The machine's two legs are thin along its length and would sway. We want one part that braces their front edges and closes the view below the conveyor.

Heights are from the floor. The legs' inner faces are 1,455 mm apart. Each front edge is a strip 26 wide and 12 mm thick, clamped to the frame at 772 mm on the left and 730 mm on the right, and free to tilt at the floor. In each inner face are M5 threads at 255, 405, 555 and 705 mm, 16 mm behind the leg's front edge. The frame's front wall ends at 760 mm, lower at the right, and its rear face is flush with the legs' front edges. A cable bush behind that wall reaches down to 766.5 mm.

Assume a push of 100 N along the machine, shared by both strips. Operators' knees and shoes will touch it. Yearly need: 25.

Unbraced, the left strip is a 770 mm cantilever with 50 N at its end and would bend about 30 mm. Held down to the lowest thread, only 255 mm stays free. That length bends 1.1 mm, and the strip's turning over its screws, 150 mm apart, adds about 0.5 mm, so the movement falls to about 1.6 mm. A sheet is stiff in that direction, so one panel does both jobs.

I use 1.5 mm 5052, which bends well, cut by laser and folded on the brake. Powder coating stands up to shoes. A panel of 1,455 mm would fill the whole gap between the legs: with its coating and the tolerance of the folds it might jam or bow. So this one is 1,454 ± 0.5 mm long, measured over the coating, which leaves at least 0.5 mm to slip it in; the screws draw the flanges against the legs. A flange about 26 mm deep at each end lies against the leg and has four 5.5 mm holes. The lower edge turns back 20 mm, which stiffens it and leaves no raw edge at shin height but for the last 11 mm at each end. Those corners are deburred before coating.

The top edge is at 766 mm. It laps at least 6 mm behind the frame's wall, so no gap shows, and stays just below the cable bush.

The model, in CadQuery:

```python
"""Apron. X = 0 is the middle of the left leg's thickness, Y = 0 lies 72 behind the legs' front edges, and Z = 0 lies 900 above the floor."""

import cadquery as cq

INSIDE = 72  # half the width between the side plates
LEG_X = (36, 1503)
LEG_T = 12
APRON_Z = (-660, -134)
APRON_PLAY = 0.5  # between each flange, with its coating, and the leg, until the screws draw them together
SHEET = 1.5
CLEAR = {5: 5.5}
APRON_SCREWS = [(-56, z) for z in (-195, -345, -495, -645)]

# The outer faces of the flanges and of the front
x0, x1, y = LEG_T / 2 + APRON_PLAY, LEG_X[1] - LEG_X[0] - LEG_T / 2 - APRON_PLAY, -INSIDE + 0.5
height = APRON_Z[1] - APRON_Z[0]

# Front with a flange at each end; the inside radius of the bends is one thickness
inside = (
    cq.Workplane("XY", origin=(x0 + SHEET, y + SHEET, APRON_Z[0]))
    .box(x1 - x0 - 2 * SHEET, 30, height, centered=False)
    .edges("|Z and <Y")
    .fillet(SHEET)
)
apron = (
    cq.Workplane("XY", origin=(x0, y, APRON_Z[0]))
    .box(x1 - x0, 25 + SHEET / 2, height, centered=False)
    .edges("|Z and <Y")
    .fillet(2 * SHEET)
    .cut(inside)
)

# Lip along the lower edge, bent to the rear
lip_x = x0 + SHEET / 2 + 10
lip_length = x1 - x0 - SHEET - 20
lip_z = APRON_Z[0] - 4 - SHEET / 2
above = (
    cq.Workplane("XY", origin=(lip_x, y + SHEET, lip_z + SHEET))
    .box(lip_length, 30, 30, centered=False)
    .edges("|X and <Y and <Z")
    .fillet(SHEET)
)
lip = (
    cq.Workplane("XY", origin=(lip_x, y, lip_z))
    .box(lip_length, 20 + SHEET / 2, APRON_Z[0] + 10 - lip_z, centered=False)
    .edges("|X and <Y and <Z")
    .fillet(2 * SHEET)
    .cut(above)
)
apron = apron.union(lip)

# Screw holes through both flanges
holes = (
    cq.Workplane("YZ")
    .pushPoints(APRON_SCREWS)
    .circle(CLEAR[5] / 2)
    .extrude(LEG_X[1] - LEG_X[0])
)

result = apron.cut(holes)
```
